The battery of a mobile robot leaves through the floor of its chassis tray. This part fits into that opening from below and carries the battery; it needn't seal. Origin: middle of the opening, at the tray's underside.

- Battery: 151 mm (x) x 98 mm (y) x 95 mm high, 3.6 kg, resting on foam pads. It must not shift in y, where motors lie.
- A strap over the battery is held to this part by four M4 screws at (±93, ±12).
- Tray: 3 mm sheet, opening 173 x 110 mm, widened in x to 254 mm over the middle 60 mm. M4 threads for screws from below at (±95, ±38).
- One person removes it with the robot on its back. The pack must not drop when the screws are slackened, and must be easy to grasp.
- With its screws it may hang at most 6 mm below the tray.
- 12 a year.

The hatch hangs 35 N of battery under the tray in very little height, so it is one 3 mm sheet of 5052-H32, 268 x 94 mm without its lips, cut by laser and folded.

Two lips, 140 mm long, fold up along the battery and rise 24 mm above the sheet. They stand 100 mm apart inside, which leaves the 98 mm battery 1 mm a side, and they measure 106 mm outside, so they pass the 110 mm opening. They also stiffen the sheet between its screws.

The four tray screws sit in keyholes: a 4.5 mm slot that runs 6 mm into a 9 mm hole. With the screws slackened the hatch still hangs on their 7.6 mm heads, which rest on the sheet over nearly three quarters of their rim. It comes free only when slid 6 mm, so nobody has to catch the pack while turning the last screw. Two 24 x 60 mm openings near the ends are the grips. They reach inward as far as the strap's feet, which end at x = ±103. The pack slides off toward -x, and the tray's edge at x = -127 then narrows the grip at that end from 24 to 18 mm. A 20 mm grip and a slide of 8 mm would leave only 12 mm, which pinches the fingers. Clinch nuts at (±93, ±12) take the strap's screws, because 3 mm of soft sheet is too thin for a good M4 thread.

The model, in CadQuery:

```python
"""Battery hatch. z = 0 is its own underside, 3 mm below the tray's. Its two lips keep the battery from sliding toward the motors. It hangs in keyholes on its slackened screws until it is slid off by its two grips."""

import cadquery as cq

SHEET = 3
HATCH_HALF, HATCH_LIP, HATCH_SCREW = (134, 47), (70, 24), (95, 38)  # HATCH_LIP: half length, height
KEYHOLE_D, KEYHOLE_SLIDE = 9, 6  # the slide narrows the grip at -x, against the tray's edge
GRIP, GRIP_X = (24, 60), 115  # from the strap's feet to the ends of the tray's opening
STRAP_SCREW = (93, 12)
CLEAR = {2.5: 2.9, 3: 3.4, 4: 4.5, 5: 5.5, 6: 6.6}
CLINCH = {3: (6.3, 1.5, 4.2), 4: (7.9, 2, 5.4), 5: (8.7, 2, 6.4), 6: (11, 4, 8.7)}  # body, height, hole
SIDES = (-1, 1)


def corners(x, y):
    return [(sx * x, sy * y) for sx in SIDES for sy in SIDES]


def trough(half_width, bottom, radius):
    """A block as long as the lips and up to their top, its two long bottom edges rounded."""
    return (
        cq.Workplane("XY", origin=(0, 0, bottom))
        .box(2 * HATCH_LIP[0], 2 * half_width, SHEET + HATCH_LIP[1] - bottom, centered=(True, True, False))
        .edges("|X and <Z")
        .fillet(radius)
    )


# every inner radius is one thickness
y = HATCH_HALF[1] + SHEET
lips = trough(y + SHEET, 0, 2 * SHEET).cut(trough(y, SHEET, SHEET))

grips = (
    cq.Workplane("XY")
    .pushPoints([(-GRIP_X, 0), (GRIP_X, 0)])
    .rect(*GRIP)
    .extrude(SHEET)
    .edges("|Z")
    .fillet(8)
)

hatch = (
    cq.Workplane("XY")
    .rect(2 * HATCH_HALF[0], 2 * HATCH_HALF[1])
    .extrude(SHEET)
    .edges("|Z")
    .fillet(6)
    .union(lips)
    .cut(grips)
)

screws = corners(*HATCH_SCREW)
hatch = (
    hatch.pushPoints(corners(*STRAP_SCREW))
    .circle(CLINCH[4][2] / 2)
    .cutBlind(SHEET)
    .pushPoints([(px + KEYHOLE_SLIDE / 2, py) for px, py in screws])
    .slot2D(KEYHOLE_SLIDE + CLEAR[4], CLEAR[4])
    .cutBlind(SHEET)
    .pushPoints([(px + KEYHOLE_SLIDE, py) for px, py in screws])
    .circle(KEYHOLE_D / 2)
    .cutBlind(SHEET)
)

result = hatch
```
